The driven arm of a delta robot, hosed down daily and swung within a range of 144°, at up to 150 cycles a minute. Datum: the shoulder axis, in the arm's mid-plane; millimetres.

- Drive: ISO 9409-1-50-7-M6 flange, 63 across, its face 37 to one side, with a 6 mm dowel. The seven screws go in from the other side, where an 84 mm snap-in cap with a 74.3 spigot seals the hub 34 from the mid-plane.
- Two M8 ball studs, 230 out, screw in from both sides and seat at ±27.
- An upper buffer meets the arm 110 out and 42 above the axis. A lower one, 55 inboard and 34 above the axis, meets it when the arm hangs 100° down. Each takes 20 J.
- Two M4 cable ties on the cap's side, 118 and 224 out.
- Peak torque 180 N m, and 810 N along the axis at the studs. Low inertia matters.
- 900 a year.

Low inertia with 180 N m calls for a hollow beam, and at 900 a year a cored sand casting in A356 gives that in one piece, painted for the wash.

The walls are 4.5 mm. The beam tapers from about 60 x 54 mm at 70 mm out to 34 x 30 mm near the tip. At 70 mm, 180 × 160 / 230 = 125 N m from the torque and 810 × 0.16 = 130 N m from the side load give about 255,000 / 11,000 mm³ = 23 MPa, against a fatigue limit near 60.

The hub is a 91 mm cup with a 12 mm floor. The drive's screws are reached through the cup, and the cap snaps into a groove in its mouth. An O-ring's groove round the screws seals the drive's face. The dowel's seat is blind, 9 mm deep, so no water passes it.

A milled pad on the back meets the upper buffer, and a heel on the hub the lower one. The core leaves through the cup and a 12 mm hole at the tip, which is plated over afterwards.

CAD program (FreeCAD, mm):

```python
"""Upper arm, held level: x outward, y up, and z along the shoulder axis toward the drive."""

import math
import FreeCAD as App
import Part
from FreeCAD import Vector

SHOULDER_R, SHOULDER_Z = 135, -195
ARM_L = 230
BALL_Y = 44
REST_ANGLE = 100
DRAFT = 1.5
EDGE = 0.5
PITCH = {3: 0.5, 4: 0.7, 5: 0.8, 6: 1, 8: 1.25, 12: 1.75}
CLEAR = {3: 3.4, 4: 4.5, 5: 5.5, 6: 6.6, 8: 9}
RING_GROOVE = {1.5: 2, 2: 2.65, 5: 6.6}  # width, by the O-ring's cord
FACE_GROOVE_DEPTH = 1.15
STOCK = 2
DOWEL_PRESS, DOWEL_LEAD_IN = 0.03, 0.3
ROOF_Z = -143
BOSS_H = 3
STOP_D = 30
STOP_H = 15
STOP_LEVER = 110
STOP_PAD_Y = 42
REST_X = 80  # the lower buffer's boss
OUTPUT_Z = 37
OUTPUT_PCD = 50
OUTPUT_PILOT = 31.5
OUTPUT_TURN = 200  # the dowel takes the one place where the robot's base bars a straight screwdriver at every angle of the arm
ARM_ROWS = ((8, -38, 43, 31, 17), (38, -26, 43, 30, 19), (70, -17, 42.5, 27, 19), (125, -10, 41, 22, 16), (175, -4, 39, 18, 13), (220, 2, 36, 15, 10))
ARM_WALL = 4.5
HUB_D, HUB_Z, HUB_BORE, HUB_FLOOR, HUB_RING = 91, -34, 70, 12, (58, 1.5)
HUB_DOWEL_D = 6
HUB_DOWEL_SEAT = 9
HUB_PILOT_D = OUTPUT_PILOT - 0.06
CAP_D = 84
CAP_T = 3
CAP_SPIGOT = 74.4
CAP_L = 17
CAP_LEAD_IN = (1.5, 30)  # length and angle
CAP_CATCH_Z = 15
PRY_W = 10
PRY_DEPTH = 4.2
HEEL_OUTLINE, HEEL_W = ((-20, 22), (-42, 36), (-68, 36), (-68, 23), (-38, 2)), 20  # as it lies against the lower buffer
STOP_PAD_L, STOP_PAD_W, STOP_PAD_RAMP = 26, 16, (13, 6)
TIP_OUTLINE = ((214, 0), (222, -11), (236, -11), (243, -3), (243, 23), (233.5, 36.5), (214, 36.5))
TIP_W = 34
TIP_R = 4
TIP_BLEND = 3
BAR_D = 22
CORE_HOLE_D = 12
ARM_TIES = ((118, 16, -25), (224, 26, -19))
STUD_HEX_Z = (12, 17)
STUD_THREAD = 8
STUD_L = 14
BARB = 0.3
UP, DOWN = Vector(0, 0, 1), Vector(0, 0, -1)


def tan(angle):
    return math.tan(math.radians(angle))


def polar(radius, angle):
    return radius * math.cos(math.radians(angle)), radius * math.sin(math.radians(angle))


def circle_of(pcd, count, first=0):
    return [polar(pcd / 2, first + 360 * k / count) for k in range(count)]


def drill(d, depth, start, way=DOWN):
    return Part.makeCylinder(d / 2, depth, start, way)


def thread_room(d, depth, start, way=DOWN, spare=3):
    """A blind thread, with its core hole so many pitches deeper."""
    core = drill(round(d - PITCH[d], 1), depth + spare * PITCH[d], start, way)
    return drill(d, depth, start, way).fuse(core)


def dowel_seat(d, depth, start):
    """A blind hole that is reamed tight for a dowel, with a lead-in."""
    r = (d - DOWEL_PRESS) / 2
    lead_in = Part.makeCone(r + DOWEL_LEAD_IN, r, DOWEL_LEAD_IN, start, DOWN)
    return drill(2 * r, depth, start).fuse(lead_in)


def face_groove(ring, z):
    """An O-ring's groove in a face that looks toward +z."""
    start = Vector(0, 0, z)
    outside = drill(ring[0] + 2 * RING_GROOVE[ring[1]], FACE_GROOVE_DEPTH, start)
    return outside.cut(drill(ring[0], FACE_GROOVE_DEPTH, start))


def rounded(corners):
    """A closed wire through corners (point, radius); radius 0 leaves a corner sharp."""
    bends = []
    for k, (p, r) in enumerate(corners):
        if r <= 0:
            bends.append((p, None, p))
            continue
        u = (corners[k - 1][0] - p).normalize()
        v = (corners[(k + 1) % len(corners)][0] - p).normalize()
        half = u.getAngle(v) / 2
        reach = r / math.tan(half)
        middle = p + (u + v).normalize() * (r / math.sin(half) - r)
        bends.append((p + u * reach, middle, p + v * reach))
    edges = []
    for k, (start, middle, end) in enumerate(bends):
        if middle is not None:
            edges.append(Part.Arc(start, middle, end).toShape())
        edges.append(Part.LineSegment(end, bends[(k + 1) % len(bends)][0]).toShape())
    return Part.Wire(edges)


def shrunk(points, inset):
    """The corners of a counterclockwise outline, with every side moved inward."""
    moved = []
    for k, p in enumerate(points):
        a = UP.cross((p - points[k - 1]).normalize())
        b = UP.cross((points[(k + 1) % len(points)] - p).normalize())
        moved.append(p + (a + b) * (inset / (1 + a.dot(b))))
    return moved


BOSS_Z = ROOF_Z - BOSS_H
OUTPUT_DOWEL, *OUTPUT_SCREWS = circle_of(OUTPUT_PCD, 8, OUTPUT_TURN)
BAR_Z = BALL_Y - STUD_HEX_Z[1]
HUB_SEAT = OUTPUT_Z - HUB_FLOOR
CAP_GROOVE_D, PRY_R = CAP_SPIGOT + 2 * BARB + 0.2, CAP_D / 2 - 3 + PRY_W / 2
STOP_FACE_L = STOP_D + 8
FACET_FROM, FACET_TO = Vector(*TIP_OUTLINE[4]), Vector(*TIP_OUTLINE[5])
FACET_ALONG = (FACET_TO - FACET_FROM).normalize()
FACET_OUT = FACET_ALONG.cross(UP)
FACET = (FACET_FROM + FACET_TO) * 0.5 - FACET_OUT * 1.8


def arm_beam(rows, inset=0):
    sections = []
    for x, under, top, half, corner in rows:
        under, top, half, lean = under + inset, top - inset, half - inset, half * tan(DRAFT)
        r = corner - inset
        sections.append(rounded([
            (Vector(x, top, 0), 0),
            (Vector(x, top - lean, half), r),
            (Vector(x, under + lean, half), r),
            (Vector(x, under, 0), 0),
            (Vector(x, under + lean, -half), r),
            (Vector(x, top - lean, -half), r),
        ]))
    return Part.makeLoft(sections, True, False, False, 8)


def drafted(outline, r, z0, z1):
    """A boss that leaves the mould both ways from z = 0."""
    points = [Vector(x, y, 0) for x, y in outline]
    halves = []
    for z in (z0, z1):
        inset = abs(z) * tan(DRAFT)
        end = [p + Vector(0, 0, z) for p in shrunk(points, inset)]
        halves.append(Part.makeLoft([
            rounded([(p, r) for p in points]),
            rounded([(p, max(r - inset, 0)) for p in end]),
        ], True, True))
    return halves[0].fuse(halves[1]).removeSplitter()


def drafted_round(r, x, z0, z1):
    """A round boss that leaves the mould both ways from z = 0."""
    lower = Part.makeCone(r, r + z0 * tan(DRAFT), -z0, Vector(x, 0, 0), DOWN)
    upper = Part.makeCone(r, r - z1 * tan(DRAFT), z1, Vector(x, 0, 0), UP)
    return lower.fuse(upper)


def arm_outside():
    hub = drafted_round(HUB_D / 2, 0, HUB_Z, OUTPUT_Z)
    block = drafted(TIP_OUTLINE, TIP_R, -TIP_W / 2, TIP_W / 2)
    rims = [e for e in block.Edges if abs(abs(e.CenterOfMass.z) - TIP_W / 2) < 1e-3]
    block = block.makeFillet(TIP_BLEND, rims)
    run, rise = STOP_PAD_RAMP
    pad_top = STOP_PAD_Y + STOCK
    pad = drafted((
        (STOP_LEVER - STOP_PAD_L / 2 - run, pad_top - rise),
        (STOP_LEVER + STOP_PAD_L / 2 + run, pad_top - rise),
        (STOP_LEVER + STOP_PAD_L / 2, pad_top),
        (STOP_LEVER - STOP_PAD_L / 2, pad_top),
    ), 0, -STOP_PAD_W / 2, STOP_PAD_W / 2)
    bar = drafted_round(BAR_D / 2 - 0.5, ARM_L, -BAR_Z, BAR_Z)
    heel = drafted(HEEL_OUTLINE, 4, -HEEL_W / 2, HEEL_W / 2).rotated(Vector(0, 0, 0), UP, REST_ANGLE)
    arm = arm_beam(ARM_ROWS)
    for boss in (hub, heel, pad, block, bar):
        arm = arm.fuse(boss).removeSplitter()
    for tie in ARM_TIES:
        arm = arm.fuse(Part.makeCone(6, 6 + 10 * tan(5), 10, Vector(*tie))).removeSplitter()
    return arm


def arm_room(beyond=1):
    """The core: the hub's cup, the beam's hollow and the core's print through the tip"""
    room = arm_beam(ARM_ROWS, ARM_WALL)
    room = room.cut(Part.makeBox(20, 100, 100, Vector(TIP_OUTLINE[0][0], -50, -50)))
    for z in (HUB_SEAT - 2, HUB_Z + CAP_L + 2 - 20):
        room = room.cut(Part.makeBox(HUB_D, 2 * HUB_D, 20, Vector(-HUB_D / 2, -HUB_D, z)))
    room = room.fuse(drill(HUB_BORE, HUB_SEAT - 2 - HUB_Z + beyond, Vector(0, 0, HUB_SEAT - 2)))
    room = room.cut(Part.makeCylinder(7, 13, Vector(*ARM_TIES[0])))
    elbow = FACET - FACET_OUT * 22
    for piece in (
        Part.makeCylinder(CORE_HOLE_D / 2, 22 + beyond, elbow, FACET_OUT),
        Part.makeSphere(CORE_HOLE_D / 2 + 1, elbow),
        Part.makeCylinder(CORE_HOLE_D / 2 - 0.5, 16, elbow, Vector(-1, 0, 0)),
    ):
        room = room.fuse(piece)
    return room.removeSplitter()


arm = arm_outside()
pilot = Part.makeCylinder(HUB_PILOT_D / 2, 5, Vector(0, 0, OUTPUT_Z - 2))
pilot = pilot.makeChamfer(EDGE, [e for e in pilot.Edges if e.BoundBox.ZMin > OUTPUT_Z + 2])
arm = arm.fuse(pilot)
arm = arm.cut(arm_room())

facet = Part.makeBox(40, 2 * TIP_W, 5, Vector(-20, -TIP_W, 0))
facet.Placement = App.Placement(FACET, App.Rotation(FACET_ALONG, UP, FACET_OUT, "ZXY")) * facet.Placement
arm = arm.cut(facet)
heel_face = Part.makeBox(STOP_FACE_L, 5, 2 * HEEL_W,
                         Vector(REST_X - SHOULDER_R - STOP_FACE_L / 2, BOSS_Z - STOP_H - SHOULDER_Z, -HEEL_W))
arm = arm.cut(heel_face.rotated(Vector(0, 0, 0), UP, REST_ANGLE))
arm = arm.cut(Part.makeBox(STOP_FACE_L, 5, 2 * STOP_PAD_W,
                           Vector(STOP_LEVER - STOP_FACE_L / 2, STOP_PAD_Y, -STOP_PAD_W)))

arm = arm.cut(drill(CAP_D + 0.4, CAP_T, Vector(0, 0, HUB_Z), UP))
arm = arm.cut(drill(CAP_SPIGOT, CAP_L + 1, Vector(0, 0, HUB_Z), UP))
arm = arm.cut(Part.makeCone(CAP_SPIGOT / 2 + CAP_LEAD_IN[0] * tan(CAP_LEAD_IN[1]), CAP_SPIGOT / 2,
                            CAP_LEAD_IN[0], Vector(0, 0, HUB_Z + CAP_T)))
arm = arm.cut(drill(CAP_GROOVE_D, CAP_L + 1 - CAP_CATCH_Z, Vector(0, 0, HUB_Z + CAP_CATCH_Z), UP))

# a screwdriver lifts the cap here
pry_start, pry_end = Vector(-PRY_R, -PRY_W / 2, HUB_Z), Vector(-PRY_R, PRY_W / 2, HUB_Z)
pry = Part.Wire([
    Part.Arc(pry_start, Vector(-PRY_R + PRY_W / 2, 0, HUB_Z), pry_end).toShape(),
    Part.LineSegment(pry_end, pry_end - Vector(PRY_W, 0, 0)).toShape(),
    Part.LineSegment(pry_end - Vector(PRY_W, 0, 0), pry_start - Vector(PRY_W, 0, 0)).toShape(),
    Part.LineSegment(pry_start - Vector(PRY_W, 0, 0), pry_start).toShape(),
])
arm = arm.cut(Part.Face(pry).extrude(Vector(0, 0, PRY_DEPTH)))

arm = arm.cut(face_groove(HUB_RING, OUTPUT_Z))
arm = arm.cut(drill(OUTPUT_PCD + 14, 3, Vector(0, 0, HUB_SEAT)))
for x, y in OUTPUT_SCREWS:
    arm = arm.cut(drill(CLEAR[6], HUB_FLOOR, Vector(x, y, OUTPUT_Z)))
arm = arm.cut(dowel_seat(HUB_DOWEL_D, HUB_DOWEL_SEAT, Vector(*OUTPUT_DOWEL, OUTPUT_Z)))
for side in (1, -1):
    arm = arm.cut(thread_room(STUD_THREAD, STUD_L + 2, Vector(ARM_L, 0, side * BAR_Z), DOWN if side > 0 else UP))
for tie in ARM_TIES:
    arm = arm.cut(thread_room(4, 7, Vector(*tie), UP))

result = arm.removeSplitter()
Part.show(result)
```
